Under a drone's four 110 mm rotors we need an outlet guard that also carries the motors. Datum: craft axis, floor z = 0.

- Motors: 28 mm bases at z = 31, 84 mm out on the diagonals, four M3 on a 16 mm circle. Each lifts 20 N.
- Under each runs a 10 mm tube along the diagonal, axis z = 22.5. A cap clamps it from below with M3 screws 9 mm either side.
- The rim is trapped between z = 29 and 31, inside radius 157.3.
- Below z = 29 a hub fills radius 32, with ears at x = ±33; leg brackets start 142 out.
- The motor controller's M3 screws pass on a 30.5 mm square, turned 45 degrees. Posts of 6.4 mm pass at x = ±33.
- Blades reach down to z = 51. Slots up to 8 mm must open at least 20 mm away. A shroud bars reach beyond 56 mm from each rotor's axis.

Fingers push with 10 N. Quantity: 50 a year.

It must pass air, stop fingers and carry 20 N at each motor. One flat PA12 powder print does all three and keeps the four motors in place to each other.

Each motor stands on a 28 mm saddle, grooved for its tube. The motor's screw heads lie in the saddle above the tube, under a 2.4 mm floor. Holes beside the tube take threaded inserts for the cap.

Round each saddle, rings 1 mm wide and 4 mm deep leave 7.7 mm slots. Their lower edges are at z = 27, so a finger enters 24 mm from the blades. Twelve spokes carry the rings. Standing them on edge gives stiffness for little blocked area.

Elsewhere a honeycomb has ribs 5 mm wide and 2 mm thick, on webs 1.4 mm wide that reach 4 mm lower. The webs stop where hub and brackets need room. The rim is 2 mm thick and fits its gap.

CAD program (build123d, mm):

```python
"""Lower grille. Guards the outlet and lies on the spider's tubes. Under each rotor only the webs of its ribs go on, with rings, spokes and a saddle for the motor."""

import math
from build123d import *

BELLY_Z = 29
CLEAR_M3, INSERT_D, INSERT_L = 3.4, 4, 4
CELL_PITCH = 52.5
SOLID_CELLS = [(0, -1), (0, 0), (0, 1)]
OUTLET_R, OUTLET_RING, OUTLET_T, OUTLET_RIB = 156.2, 3.5, 2, 5
OUTLET_WEB, OUTLET_PAD = (1.4, 4), (15, 26)
GUARD_RINGS, GUARD_RING, GUARD_SPOKES = (21, 29.7, 38.4, 47.1, 55.8), (1, 4), 12  # under each rotor
LEGS, FAN_R, MOTOR_Z = (45, 135, 225, 315), 84, BELLY_Z + OUTLET_T
MOTOR_D = 28
MOTOR_PCD = 16
SHROUD_POST_X = 33
SHROUD_POST_EAR, SHROUD_POST_HOLE, SHROUD_POST_PAD = 8, 7, 11  # they stand on ears of the hub, and pass pads of the lower grille
TUBE_D = 10
TUBE_Z = 22.5
HUB_ARM_R = 32
CLAMP_GAP = 0.2
SADDLE_T, HEAD_ROOM, CAP_HOLES = 2.4, 6.2, [(0, -9), (0, 9)]
LEG_X = 142
LEG_CLAMP = (146, 8.5)
STACK_PITCH = 30.5
ON_BASE = (Align.CENTER, Align.CENTER, Align.MIN)
CUT = Mode.SUBTRACT


def level(z):
    return Plane.XY.offset(z)


def station(x):
    return Plane.YZ.offset(x)


def span(xs, ys, radius=0, mode=Mode.ADD):
    """A rectangle between two pairs of limits, in the open sketch."""
    with Locations((sum(xs) / 2, sum(ys) / 2)):
        size = abs(xs[1] - xs[0]), abs(ys[1] - ys[0])
        RectangleRounded(*size, radius, mode=mode) if radius else Rectangle(*size, mode=mode)


def both(half):
    return -half, half


def cells(solid=False):
    """Centres of the honeycomb's cells: all but those in SOLID_CELLS, or only those. This grille takes both lots, and opens them alike."""
    grid = [(i, j) for i in range(-4, 5) for j in range(-5, 6) if ((i, j) in SOLID_CELLS) == solid]
    centres = [(CELL_PITCH * i * math.sqrt(3) / 2, CELL_PITCH * (j + i / 2)) for i, j in grid]
    return [c for c in centres if math.hypot(*c) < OUTLET_R + CELL_PITCH / 2]


def motor_saddle():
    """Under one motor, about its axis. The heads of the motor's screws lie in it, above the tube; so do the inserts for the cap's screws, beside the tube."""
    bottom = TUBE_Z + CLAMP_GAP / 2
    with BuildPart() as saddle:
        with Locations((0, 0, bottom)):
            Cylinder(MOTOR_D / 2, MOTOR_Z - bottom, align=ON_BASE)
            with Locations(*MOTOR_HOLES):
                Cylinder(CLEAR_M3 / 2, MOTOR_Z - bottom, align=ON_BASE, mode=CUT)
                Cylinder(HEAD_ROOM / 2, MOTOR_Z - SADDLE_T - bottom, align=ON_BASE, mode=CUT)
            with Locations(*CAP_HOLES):
                Cylinder(INSERT_D / 2, INSERT_L + 1.5, align=ON_BASE, mode=CUT)
    return saddle.part


def turned(angles, *places):
    """Each of the places, at each of the angles about the centre line."""
    return [Rot(0, 0, a) * p for a in angles for p in places]


def within(frames, *places):
    return [f * p for f in frames for p in places]


STACK_HOLES, MOTOR_HOLES = ([(x, y) for x in both(side / 2) for y in both(side / 2)] for side in (STACK_PITCH, MOTOR_PCD / math.sqrt(2)))
FANS, HUB = turned(LEGS, Pos(FAN_R, 0, 0)), Rot(0, 0, LEGS[0])
SHROUD_POSTS = [(x, 0) for x in both(SHROUD_POST_X)]

honeycomb, (ring_w, ring_h), (web_w, web_h) = cells() + cells(solid=True), GUARD_RING, OUTLET_WEB
across, saddle = [Plane(Rot(0, 0, a) * station(0).location) for a in LEGS[:2]], motor_saddle()
with BuildSketch() as rings:
    for radius in reversed(GUARD_RINGS):
        Circle(radius + ring_w / 2)
        Circle(radius - ring_w / 2, mode=CUT)
with BuildPart() as grille:
    with BuildSketch(level(BELLY_Z)):
        Circle(OUTLET_R)
        with BuildSketch(mode=CUT):
            with Locations(*honeycomb):
                RegularPolygon((CELL_PITCH - OUTLET_RIB) / 2, 6, major_radius=False)
            with Locations(FANS):
                Circle(GUARD_RINGS[-1])
            Circle(OUTLET_R - OUTLET_RING, mode=Mode.INTERSECT)
        Circle(OUTLET_PAD[1])
        Circle(OUTLET_PAD[0], mode=CUT)
        with Locations(*SHROUD_POSTS):
            Circle(SHROUD_POST_PAD / 2)
        with Locations(*[p.position for p in within([HUB], *map(Pos, STACK_HOLES))]):
            Circle(CLEAR_M3 / 2, mode=CUT)
    extrude(amount=OUTLET_T)
    with BuildSketch(level(MOTOR_Z)):
        Circle(OUTLET_R - OUTLET_RING + web_w)
        with BuildSketch(mode=CUT):
            with Locations(*honeycomb):
                RegularPolygon((CELL_PITCH - web_w) / 2, 6, major_radius=False)
            Circle(OUTLET_R - OUTLET_RING + 0.2, mode=Mode.INTERSECT)
        with Locations(FANS):
            with PolarLocations(0, GUARD_SPOKES, 180 / GUARD_SPOKES):
                span((MOTOR_D / 2 - 1, GUARD_RINGS[-1]), both(ring_w / 2))
            Circle(MOTOR_D / 2 - 0.5, mode=CUT)
    extrude(amount=-OUTLET_T - web_h)
    with BuildSketch(level(MOTOR_Z)):
        with Locations(FANS):
            add(rings.sketch)
    extrude(amount=-ring_h)
    # room for the hub and the legs
    with BuildSketch(level(BELLY_Z)):
        Circle(HUB_ARM_R + 2)
        with Locations(*SHROUD_POSTS):
            Circle(SHROUD_POST_EAR / 2 + 0.5)
        with PolarLocations(0, len(LEGS), LEGS[0]):
            span((LEG_X - 1, OUTLET_R + 1), both(LEG_CLAMP[1] + 4.5))
    extrude(amount=-web_h, mode=CUT)
    with Locations(*[(x, y, BELLY_Z) for x, y in SHROUD_POSTS]):
        Cylinder(SHROUD_POST_HOLE / 2, OUTLET_T, align=ON_BASE, mode=CUT)
    with Locations(FANS):
        add(saddle)
    with BuildSketch(*across):
        with Locations((0, TUBE_Z)):
            Circle(TUBE_D / 2)
    extrude(amount=OUTLET_R, both=True, mode=CUT)

result = grille.part
```
